- The fixed mark against which an operator reads the cross-feed dial of a tool grinder.
- Datum: the feed screw's axis at the front face of the iron plate that carries it.
- The plate's top is flat, 29 mm above the axis and 15 mm deep, with 0.8 mm chamfers front and back.
- The dial is 63 mm in diameter and starts 0.5 mm in front of the plate, so its rim stands 2.5 mm above the plate's top. Its 100 lines are 0.3 mm wide and begin at the edge next to the plate. One line means 0.02 mm of feed.
- The mark must lie straight above the axis and stay there when the machine is wiped down.
- It carries no load. Abrasive dust and oily hands reach it.
- Yearly need: 300.

This is a flat label with one line, so it is engraved and cut by laser from 0.76 mm aluminium, which needs no paint against rust.

It measures 22 x 10 mm. The 10 mm fits the plate's top and starts 1 mm behind the front face, clear of the chamfer. That puts the end of the line 1.5 mm from the dial.

The line runs across the full 10 mm and is 0.3 mm wide, like the dial's own. The dial's lines are π × 63 / 100 = 1.98 mm apart, so a line's width stands for only 0.003 mm of feed.

Two 2.2 mm holes, 15 mm apart, take drive rivets. One rivet would let the pointer turn under a cleaning rag. The corners are rounded to 1 mm.

The model, in FreeCAD:

```python
"""Cross pointer. The middle of its underside is the origin, 29 mm above the feed screw's axis and 6 mm behind the plate's front face."""

import FreeCAD as App
import Part
from FreeCAD import Vector

SCALE_T = 0.76
POINTER_SIZE, POINTER_RIVETS, POINTER_HOLE = (22, 10), 15, 2.2


def about(size, centre=0):
    return centre - size / 2, centre + size / 2


length, width = POINTER_SIZE

pointer = Part.makeBox(width, length, SCALE_T, Vector(-width / 2, -length / 2, 0))
corners = [e for e in pointer.Edges if e.BoundBox.ZLength > SCALE_T / 2]
pointer = pointer.makeFillet(1, corners)

groove = Part.makeBox(width, 0.3, 0.3, Vector(-width / 2, -0.3 / 2, SCALE_T - 0.3))
holes = [Part.makeCylinder(POINTER_HOLE / 2, SCALE_T, Vector(0, y, 0)) for y in about(POINTER_RIVETS)]
pointer = pointer.cut([groove] + holes).removeSplitter()

result = pointer
Part.show(result)
```
